This part joins the top of a walking frame's column to the helper's push handle. Each frame has two, so 200 are made a year.

The datum is the column's top end, on its axis.

- Column: 28.575 mm tube from below, with cross holes 12, 30 and 48 mm under its end.
- Handle: 25.4 mm tube that runs front to back, its axis 28 mm above the datum, with one cross hole on the column's axis.
- All four bolts are M6 x 45 and enter from one side. Their heads bear on 9.525 mm sleeves, 21.2 mm from the tube's axis, and must not stand out.
- A sliding carriage with a 42 mm collar stops against the underside, which may reach 70 mm below the datum.
- Load: 100 N at the handle's middle, 184 mm behind the column and 325 mm to its side.
- It sits at the top of the frame, so it should be light.

Two tubes must cross in one stiff piece, with both bores true to each other. At 200 a year I turn it from 6061 bar, 72 mm in diameter and 112 mm long, with the column's socket bored on the lathe: 28.8 mm wide and 64 mm deep. Two flats are milled 56 mm apart, and the 25.7 mm handle bore goes across at 92 mm from the open end.

On one flat, four 11 mm counterbores hide the bolts' heads. They are 0.7 mm deeper than the sleeves' ends, so each head presses on its sleeve and not on the block. The threads are in the far side.

Most of the solid does little for 100 N at the handle. Six 17 mm bores from below take it out. They leave walls of about 2 mm round the socket, cut into the handle's bore, and end under a 2.5 mm roof, so the top stays closed. A 23 mm bore joins the socket to the handle's bore. Powder coating finishes it, with the tubes' bores, the sleeves' holes and the threads plugged: a coat of 0.1 mm would take 0.2 of the 0.225 mm that the column has to spare in its socket.

The part in OpenSCAD (millimetres):

```openscad
// Top block. z = 0 is its open end; the brief's datum, the column's top end, lies on the socket's floor at z = 64.

$fn = 96;
eps = 0.01;

TUBE_BORE = 28.8;
BLOCK_D = 72;
BLOCK_W = 56;
BLOCK_H = 112;
BLOCK_SOCKET = 64;  // depth of the socket
BLOCK_SCREWS = [16, 34, 52];  // from the block's open end
BLOCK_THROAT_D = 23;  // a lightening bore from the socket's floor ends short of the cross bore's axis
BLOCK_THROAT_SHORT = 5;
SLEEVE_HOLE = 9.7;
HEAD_ROOM_D = 11;
HEAD_ROOM_DEEP = 7.5;
HANDLE_IN_BLOCK = 92;
BLOCK_RELIEF_D = 17;  // lightening bores from below, on both sides
BLOCK_RELIEFS = [[25.2, 0], [17.6, 17.5], [17.6, -17.5]];
RELIEF_ROOF = 2.5;
HANDLE_BORE = 25.7;

// A hole down from the origin.
module bore(d, depth) {
    translate([0, 0, -depth])
        cylinder(d = d, h = depth + eps);
}

module block_section() {
    r = BLOCK_D / 2;
    socket_r = TUBE_BORE / 2;
    mouth = 0.8;  // chamfers
    rim = 1.5;
    polygon([
        [0, BLOCK_SOCKET],
        [socket_r, BLOCK_SOCKET],
        [socket_r, mouth],
        [socket_r + mouth, 0],
        [r - rim, 0],
        [r, rim],
        [r, BLOCK_H - rim],
        [r - rim, BLOCK_H],
        [0, BLOCK_H]
    ]);
}

module reliefs() {
    for (side = [-1, 1], p = BLOCK_RELIEFS)
        translate([side * p[0], p[1], 0])
            rotate([180, 0, 0])
                bore(BLOCK_RELIEF_D, BLOCK_H - RELIEF_ROOF);
}

// Takes a column in its open end, at z = 0, and a tube across.
module column_block(cross_d, cross_z) {
    difference() {
        intersection() {
            rotate_extrude($fn = 192) block_section();
            cube([2 * BLOCK_D, BLOCK_W, 3 * BLOCK_H], center = true);
        }
        translate([BLOCK_D, 0, cross_z])
            rotate([0, 90, 0])
                bore(cross_d, 2 * BLOCK_D);
        translate([0, 0, cross_z - BLOCK_THROAT_SHORT])
            bore(BLOCK_THROAT_D, cross_z);
        for (z = concat(BLOCK_SCREWS, [cross_z]))
            translate([0, BLOCK_W / 2, z])
                rotate([-90, 0, 0]) {
                    bore(HEAD_ROOM_D, HEAD_ROOM_DEEP);
                    bore(SLEEVE_HOLE, BLOCK_W / 2);
                    bore(6, BLOCK_W + eps);
                }
        reliefs();
    }
}

column_block(HANDLE_BORE, HANDLE_IN_BLOCK);
```
